Lower plate of a hexacopter's inner frame: it ties six arm roots together and carries the electronics. Datum: centre, x right as seen from the front, y back, mm.

- Root blocks, 40 radially × 47: radius 113, every 60° from 0°; M3 screws at ±16 radially, ±20.5 across.
- Braces, 5 thick: M3 screws at (±41, ±129.5).
- Spacers with 7 mm pilots: (±50, ±50), (±48.5, ±84), (±64.5, ±111.7).
- M3 threads: (±54, ±36); 54 radially × 32 at 90°, radius 90; 60 × 36 at 270°, radius 88; pairs 32 apart across the radius at 150°/100, 30°/96, 210°/91, 210°/124, 330°/90.
- Nuts below need 23 mm holes at (±76, 0), (104, −60), and 12 mm at (108, 62.5).

Each block pulls outward with 1.1 kN in flight; a landing puts 310 N on one skid, 335 from the centre. The plate enters through a 300 mm hatch. Damp air; 120 yearly.

This is a flat tie with many holes, so I laser-cut it from 1.5 mm 6061-T6 and anodise it.

Four M3 screws share each block's 1.1 kN: 275 N on 3 × 1.5 mm is about 61 MPa of bearing pressure, which the sheet takes easily. Their holes are 3.2 mm, close enough to place the blocks. A landing on one skid is harder: an estimated 232 of 276 MPa, to be tested.

The disc is 272 mm across. Two lugs, 94 mm long, widen it under the braces, whose ends would otherwise overhang. The widest corner still passes the 300 mm hatch.

Sheet this thin holds only three turns of an M3 thread, so 22 holes of 4.2 mm take pressed-in nuts and standoffs. The spacers' pilots get 7.1 mm bores.

An 88 × 92 mm window in the middle saves about 33 g. Two smaller windows and a 12 × 34 mm opening under each block save more, and they stay clear of the screws.

CAD program (build123d, mm):

```python
"""Avionics deck."""

import math
from build123d import *

ARMS = (300, 240, 180, 120, 60, 0)  # bearings of rotors 1 to 6; the nose is -y, odd rotors turn clockwise
CLOSE_HOLE = 3.2  # for an M3 screw that also locates
CLINCH_HOLE = 4.2
LEAD_AT = (76, 0)
BREATHER_AT = (-76, 0)
DATA_PLACE = (330, 120)
JACK_PLACE = (30, 125)
STRUT_Y = 84
YOKE_ARM, YOKE_REACH = 60, 32  # a yoke's screws stand in pairs so far apart, under the axes of two slanting arms
YOKE_X = STRUT_Y / math.tan(math.radians(YOKE_ARM))
PILOT_HOLE = 7.1
DECK_D, DECK_T = 272, 1.5
BLOCK_SCREWS = (YOKE_REACH, 41)
BLOCK_AT = math.hypot(YOKE_X, STRUT_Y) + BLOCK_SCREWS[0] / 2
BRACE_Y = 129.5
BRACE_SPAN = 82
BRACE_EAR = 12
DECK_WINDOWS = ((0, 0, 88, 92), (0, -88, 22, 46), (0, 90, 18, 40))  # x, y, width, length
BLOCK_OPENING = (12, 34)  # in the deck, under each block
WINDOW_R, NUT_ROOM, JACK_ROOM = 5, 23, 12
PDB_SCREWS = (108, 72)
CONTROLLER_AT = (90, 90)
CONTROLLER_SCREWS = (54, 32)
RADIO_AT = (270, 88)
RADIO_SCREWS = (60, 36)
HUB_AT = (150, 100)
CONVERTER_AT = (30, 96)
SUPPLIES_AT = ((210, 91), (210, 124))
RECEIVER_AT = (330, 90)
UNIT_SCREWS = 32  # two screws along a small unit
PAYLOAD_SQUARE = 100  # four M4 on a square


def polar(r, angle):
    return r * math.cos(math.radians(angle)), r * math.sin(math.radians(angle))


def corners(size, at=(0, 0)):
    return [(at[0] + sx * size[0] / 2, at[1] + sy * size[1] / 2) for sx in (-1, 1) for sy in (-1, 1)]


def spot(bearing, radius):
    """A place on a level face, with its own x pointing outward."""
    return Rot(0, 0, bearing) * Pos(radius, 0)


def plan(place, points):
    return [(p.X, p.Y) for p in ((place * Pos(x, y)).position for x, y in points)]


YOKE_EAR = Vector(YOKE_X, 0) + Vector(*polar(YOKE_REACH, YOKE_ARM))
YOKE_INNER, YOKE_OUTER = [(s * YOKE_X, 0) for s in (-1, 1)], [(s * YOKE_EAR.X, YOKE_EAR.Y) for s in (-1, 1)]  # screws, in a yoke
YOKE_PLACES = [Rot(0, 0, a) * Pos(0, STRUT_Y) for a in (180, 0)]
YOKE_HOLES, EAR_HOLES = ([p for place in YOKE_PLACES for p in plan(place, pair)] for pair in (YOKE_INNER, YOKE_OUTER))
PAYLOAD_HOLES = corners((PAYLOAD_SQUARE, PAYLOAD_SQUARE))
BELLY_HOLES = (*YOKE_HOLES, *EAR_HOLES, *PAYLOAD_HOLES)
DATA_AT, JACK_AT = polar(*DATA_PLACE[::-1]), polar(*JACK_PLACE[::-1])
UNIT_PAIR = [(0, s * UNIT_SCREWS / 2) for s in (-1, 1)]
DAMPERS = plan(spot(*CONTROLLER_AT), corners(CONTROLLER_SCREWS))
UNIT_HOLES = (*plan(spot(*RADIO_AT), corners(RADIO_SCREWS)), *(p for at in (HUB_AT, CONVERTER_AT, *SUPPLIES_AT, RECEIVER_AT) for p in plan(spot(*at), UNIT_PAIR)))
DECK_NUTS = (*DAMPERS, *UNIT_HOLES)
BRACES = [Rot(0, 0, a) * Pos(0, BRACE_Y) for a in (0, 180)]
BLOCK_PLAIN, BLOCK_PINCH = corners(BLOCK_SCREWS)[0::2], corners(BLOCK_SCREWS)[1::2]  # a block's screws on its whole side, and on its slit one
PLAIN_HOLES = [*(p for a in ARMS for p in plan(spot(a, BLOCK_AT), BLOCK_PLAIN)), *corners((BRACE_SPAN, 2 * BRACE_Y))]
PINCH_HOLES = [p for a in ARMS for p in plan(spot(a, BLOCK_AT), BLOCK_PINCH)]
FRAME_HOLES = [*PLAIN_HOLES, *PINCH_HOLES]

with BuildPart() as deck:
    with BuildSketch():
        Circle(DECK_D / 2)
        with Locations(*BRACES):
            RectangleRounded(BRACE_SPAN + BRACE_EAR, BRACE_EAR, WINDOW_R)
        with Locations(*[spot(a, BLOCK_AT) for a in ARMS]):
            RectangleRounded(*BLOCK_OPENING, WINDOW_R, mode=Mode.SUBTRACT)
        for x, y, width, length in DECK_WINDOWS:
            with Locations((x, y)):
                RectangleRounded(width, length, WINDOW_R, mode=Mode.SUBTRACT)
        for d, spots in ((NUT_ROOM, (LEAD_AT, BREATHER_AT, DATA_AT)), (JACK_ROOM, (JACK_AT,)), (PILOT_HOLE, BELLY_HOLES),
                         (CLOSE_HOLE, FRAME_HOLES), (CLINCH_HOLE, (*DECK_NUTS, *corners(PDB_SCREWS)))):
            with Locations(*spots):
                Circle(d / 2, mode=Mode.SUBTRACT)
    extrude(amount=DECK_T)

result = deck.part
```
